When our switch opens 630 A in SF6, the arc needs somewhere to stand that isn't the silvered contact. That is this part: a nose on the front of each fixed contact, with a magnet in it that drives the arc round. With six in a switch we need 3,600 a year.

Datum is the contact's front face, 31.6 mm in diameter. It has an M24 x 1 thread, 9 mm deep and drilled on to 11 mm. The magnet is a disc, 18 mm in diameter and 15 mm long, and should sit as far forward as the arc allows.

The blades slide off lands 32 mm apart and onto the nose. Their arcing fingers then close to 30.4 mm apart if nothing is between them, and must touch the nose before they leave it. Open blades face the nose across some 44 mm of gas at up to 185 kV. Only its front can be reached once it is on the contact, and service must be able to change it.

The nose must take an arc, house a magnet and have no sharp edge toward the open blades. It is turned from chromium copper, which resists softening when hot, and silver plated.

Outside it is a ball of 15.9 mm radius on a short 2 mm band. At 31.8 mm across it is 0.2 mm under the lands, so the blades pass onto it without a step up, and wider than 30.4 mm, so the arcing fingers close on it.

The magnet's pocket is 18.1 mm in diameter and opens at the back. It reaches 7 mm in front of the shoulder, which leaves at least 5.5 mm of copper between magnet and arc, except in the key's socket. The M24 x 1 spigot is 8 mm long, with 2.1 mm of wall at its relief. The magnet ends flush with it.

A smooth ball gives a spanner no hold, so a hexagon socket for a 6 mm key is broached through the crown. Its mouth is rounded to 3 mm to keep the field down.

CAD program (build123d, mm):

```python
"""Arc cap."""

from functools import cache
from math import acos, cos, degrees, dist, radians, tan
from build123d import *

CONTACT_T = 32
ARC_CAP_D = CONTACT_T - 0.2
ARC_CAP_BAND, ARC_CAP_FLOOR = 2, 7  # from its shoulder to the centre of its round, and to the floor of the magnet's pocket
ARC_THREAD = 24
ARC_RELIEF = (22.4, 1.5)
ARC_SPIGOT_L = 8
ARC_KEY, ARC_KEY_DRILL, ARC_MOUTH_R = 6.1, 6.2, 3  # socket for a hexagon key of 6, 20 N m, under a rounded mouth
MAGNET_D = 18
GLUE_GAP = 0.1


def outline(points, plane=Plane.XY):
    """A closed sketch through (u, v) or (u, v, corner radius)."""
    with BuildSketch(plane) as sketch:
        with BuildLine():
            Polyline(*[p[:2] for p in points], close=True)
        make_face()
        for radius in sorted({p[2] for p in points if len(p) == 3}):
            corners = [p[:2] for p in points if p[2:] == (radius,)]
            fillet([v for v in sketch.vertices() if any(dist((v.X, v.Y), p) < 0.01 for p in corners)], radius)
    return sketch.sketch


def half_section(*points):
    """The section of a round piece, as (radius, z), to revolve about Z."""
    return outline(points, Plane.XZ)


@cache
def hexagon(flats, length, bevel=(True, True)):
    """A hexagon on z = 0, flats toward y, its corners turned off at either end."""
    corner = flats / 2 / cos(radians(30)) + 0.1
    low, high = ((corner - flats / 2) * tan(radians(35)) * end for end in bevel)
    with BuildPart() as part:
        with BuildSketch():
            RegularPolygon(flats / 2, 6, major_radius=False)
        extrude(amount=length)
        if any(bevel):
            revolve(half_section((0, 0), (flats / 2 - 0.1, 0), (corner, low), (corner, length - high), (flats / 2 - 0.1, length), (0, length)), Axis.Z, mode=Mode.INTERSECT)
    return part.part


PLAIN = (False, False)


@cache
def make_arc_cap(socket=True):
    """The nose of a head; its silvered shoulder is z = 0. The arcing fingers meet it first and leave it last, and the magnet in it drives the arc round it."""
    r, thread, relief, bore, key = ARC_CAP_D / 2, ARC_THREAD / 2, ARC_RELIEF[0] / 2, (MAGNET_D + GLUE_GAP) / 2, ARC_KEY_DRILL / 2
    crown = degrees(acos((key + ARC_MOUTH_R) / (r - ARC_MOUTH_R)))
    with BuildPart() as part:
        with BuildSketch(Plane.XZ):
            with BuildLine():
                ball = CenterArc((0, ARC_CAP_BAND), r, 0, crown)
                mouth = JernArc(ball @ 1, ball % 1, ARC_MOUTH_R, 180 - crown)
                Polyline(mouth @ 1, (key, ARC_CAP_FLOOR), (bore, ARC_CAP_FLOOR), (bore, -ARC_SPIGOT_L), (thread - 0.7, -ARC_SPIGOT_L), (thread, 0.7 - ARC_SPIGOT_L),
                         (thread, -ARC_RELIEF[1]), (relief, -ARC_RELIEF[1]), (relief, 0), (r, 0), ball @ 0)
            make_face()
        revolve(axis=Axis.Z)
        if socket:
            add(hexagon(ARC_KEY, ARC_CAP_D, PLAIN), mode=Mode.SUBTRACT)
    return part.part


result = make_arc_cap()
```
